Short uprights separate the top and bottom members of the riser under a robot track. Design one.

- The clear height between the two members is 281 mm. Both are 100 mm wide hollow sections with 8 mm side walls, lying along the track.
- It stands centred on their width and is joined to both for good, which seals its ends.
- The middle of the end post lies 30 mm behind the frame's end plate.
- Worst load: 112 kN straight down, when the robot on the track stops hard with its arm out.
- Indoor use, painted with the frame.
- Each track has 24, so 1,440 a year are needed.

At 281 mm the post is too short to buckle, so what matters is how it passes its load into the hollow members above and below. I saw it from 100 × 60 × 8 S235 hollow section and turn the 100 side across the track. Its outer walls then stand in line with the members' side walls, and the load runs from wall to wall instead of denting a flat face.

The section has about 2,190 mm² of steel, so 112 kN gives 51 MPa along the post. At its ends nearly all of the load goes through the two walls in line, about 840 mm², which gives 133 MPa against a yield of 235. Half of the 60 along the track just fills the 30 mm behind the end plate.

Both ends are sawn square and welded all round; the weld also fills the gap over the members' rounded corners. Because that seals the tube, a 5 mm vent is drilled in one narrow wall, 112 from an end. With 1,440 a year, one saw stop and one drilled hole keep the piece quick to make.

The model, in FreeCAD:

```python
"""Post, drawn lying down: x runs up it from its lower end, y across the track and z along the track."""

import FreeCAD as App
import Part
from FreeCAD import Vector

BACK = Vector(0, 1, 0)
RISER_TOP = 436
CHORD = (100, 60, 8, 12)  # w, h, wall, r
VENT_D = 5  # in each tube that welding closes
FOOT_T = 20
STRIP_T = 15
RISER_H = RISER_TOP - FOOT_T
w, h, wall, r = CHORD
WINDOW_H = RISER_H - STRIP_T - 2 * h


def rounded_bar(w, h, r, length):
    """A bar along x from the origin, with its four long edges rounded."""
    bar = Part.makeBox(length, w, h, Vector(0, -w / 2, -h / 2))
    long_edges = [e for e in bar.Edges if e.BoundBox.XLength > length / 2]
    return bar.makeFillet(r, long_edges)


def vent_place(w, length):
    return Vector(round(0.4 * length), w / 2, 0)


length = WINDOW_H

piece = rounded_bar(w, h, r, length)
piece = piece.cut(rounded_bar(w - 2 * wall, h - 2 * wall, r - wall, length))
piece = piece.cut(Part.makeCylinder(VENT_D / 2, 2 * wall, vent_place(w, length), -BACK))

result = piece
Part.show(result)
```
